This part carries everything on a small indoor robot car; 400 are needed a year. With x from the centreline, the axle at y = 0 and travel toward −y, it takes M3 screws at (±23.5, ±9.5) and (±38.5, ±9.5) for two motor brackets, (±24.5, −44) for board posts and (±10, −95.5) for a sensor bracket, M2 screws at (±34.925, −125.5), and 11.8 mm caster cups at (±49, −117.5). It must slide into a 4.75 mm gap between bracket feet and motors, whose 15.5 mm wide uprights start at x = ±42 with a 0.5 mm inside bend. Plugs rise at y = −124.3 from x = −10 to 19; a battery 24 wide and 40 long is strapped down at (31, −92), and a power socket at (36.5, −58.5) with its tie passing at x = 39.5, y = −52 and −65. A hand may press with 50 N at (0, −55), carried by axle and casters.

Every neighbour sits against one level, so a flat sheet does the job, and laser cutting gives the outline and nearly all holes without a tool. I choose 4 mm extruded acrylic: with its ±0.2 mm it still enters the 4.75 mm gap.

The hand puts 50 × 62.5/117.5 = 27 N on the axle. The weakest section is at y = −44, where the cross slot and post holes leave about 22 mm: 27 × 44/(22 × 4²/6) = 20 MPa. At 3 mm it would be 36 MPa before the holes raise it.

The beam's ends are notched back to x = ±41.5 over 16 mm, so the plate lies on the flat of each bracket's foot and stops about where the bend begins. The nose is notched to y = −120.5 behind the plugs. Straps pass through the left one of two slanted windows, and a tab on the left carries the power socket. Round lobes surround the 12 mm caster holes, which leave 0.2 mm for adhesive. The 56 mm waist and its slots save weight.

CAD program (CadQuery, mm):

```python
"""Chassis plate."""

import cadquery as cq

SIDES = (1, -1)
M3_HOLE, M2_HOLE = 3.2, 2.2
PLATE_T = 4
BEAM_X, BEAM_Y = 43.5, 13
REAR_NOTCH_X, REAR_FLOOR_X, REAR_FLOOR_Y = 21.7, 16.5, 5
END_NOTCH_X, END_NOTCH_Y = 41.5, 8
WAIST_X, DECK_X = 28, 37.5
TAB_X, TAB_REAR, TAB_FRONT = 43.5, -48.5, -68.5
LOBE_X, LOBE_REAR, NOSE_Y = 57.5, -106, -128.5
NOSE_NOTCH_X, NOSE_FLOOR_X, NOSE_FLOOR_Y = 31.5, 24, -120.5
WINDOW_X, WINDOW_Y, WINDOW_SLANT = (14.5, 23), (-73, -103), 6.5
WAIST_SLOT = (22.3, -28, 22, 4)  # x, y, length, width
CROSS_SLOTS = [(-28.5, 24, 10), (-43.5, 28, 4), (-67, 14, 4)]  # y, length, width
BEAM_HOLES_X, BEAM_HOLE_Y = (23.5, 31, 38.5), 9.5
TAB_HOLES_X, TAB_HOLES_Y = (31, 39.5), (-52, -65)
CASTER_X, CASTER_Y, CASTER_HOLE = 49, -117.5, 12
BAR_SCREW_X = 34.925
BAR_SCREW_Y = -125.5
STAND_SCREW_X, STAND_SCREW_Y = 10, -95.5
POST_X = 24.5
POST_Y = -44


def round_corners(body, corners):
    """Rounds the upright edges of a plate at the corners (x, y, radius)."""
    for x, y, r in corners:
        body = body.edges(cq.selectors.NearestToPointSelector((x, y, PLATE_T / 2))).fillet(r)
    return body


half = [(REAR_FLOOR_X, REAR_FLOOR_Y, 5), (REAR_NOTCH_X, BEAM_Y, 1), (BEAM_X, BEAM_Y, 3), (BEAM_X, END_NOTCH_Y, 1), (END_NOTCH_X, END_NOTCH_Y, 0.9),
        (END_NOTCH_X, -END_NOTCH_Y, 0.9), (BEAM_X, -END_NOTCH_Y, 1), (BEAM_X, -BEAM_Y, 3), (WAIST_X, -BEAM_Y, 6), (WAIST_X, TAB_REAR, 5),
        (TAB_X, TAB_REAR, 4), (TAB_X, TAB_FRONT, 4), (DECK_X, TAB_FRONT, 1.5), (DECK_X, LOBE_REAR, 6.5), (LOBE_X, LOBE_REAR, 8),
        (LOBE_X, NOSE_Y, 8), (NOSE_NOTCH_X, NOSE_Y, 1), (NOSE_FLOOR_X, NOSE_FLOOR_Y, 1)]
corners = [(-x, y, r) for x, y, r in half] + half[::-1]
plate = cq.Workplane("XY").polyline([c[:2] for c in corners]).close().extrude(PLATE_T)
plate = round_corners(plate, corners)

inner, outer = WINDOW_X
windows = (
    cq.Workplane("XY")
    .polyline([(outer, WINDOW_Y[0]), (inner, WINDOW_Y[0] - WINDOW_SLANT), (inner, WINDOW_Y[1] - WINDOW_SLANT), (outer, WINDOW_Y[1])])
    .close()
    .extrude(PLATE_T)
    .edges("|Z")
    .fillet(0.6)
)
plate = plate.cut(windows).cut(windows.mirror("YZ"))

x, y, length, width = WAIST_SLOT
plate = plate.cut(cq.Workplane("XY").pushPoints([(s * x, y) for s in SIDES]).slot2D(length, width, 90).extrude(PLATE_T))
for y, length, width in CROSS_SLOTS:
    plate = plate.cut(cq.Workplane("XY").center(0, y).slot2D(length, width).extrude(PLATE_T))

m3 = [(x, s * BEAM_HOLE_Y) for x in BEAM_HOLES_X for s in SIDES] + [(x, y) for x in TAB_HOLES_X for y in TAB_HOLES_Y]
m3 += [(POST_X, POST_Y), (STAND_SCREW_X, STAND_SCREW_Y)]
for d, places in ((M3_HOLE, m3), (M2_HOLE, [(BAR_SCREW_X, BAR_SCREW_Y)]), (CASTER_HOLE, [(CASTER_X, CASTER_Y)])):
    points = [(s * x, y) for x, y in places for s in SIDES]
    plate = plate.cut(cq.Workplane("XY").pushPoints(points).circle(d / 2).extrude(PLATE_T))

result = plate
```
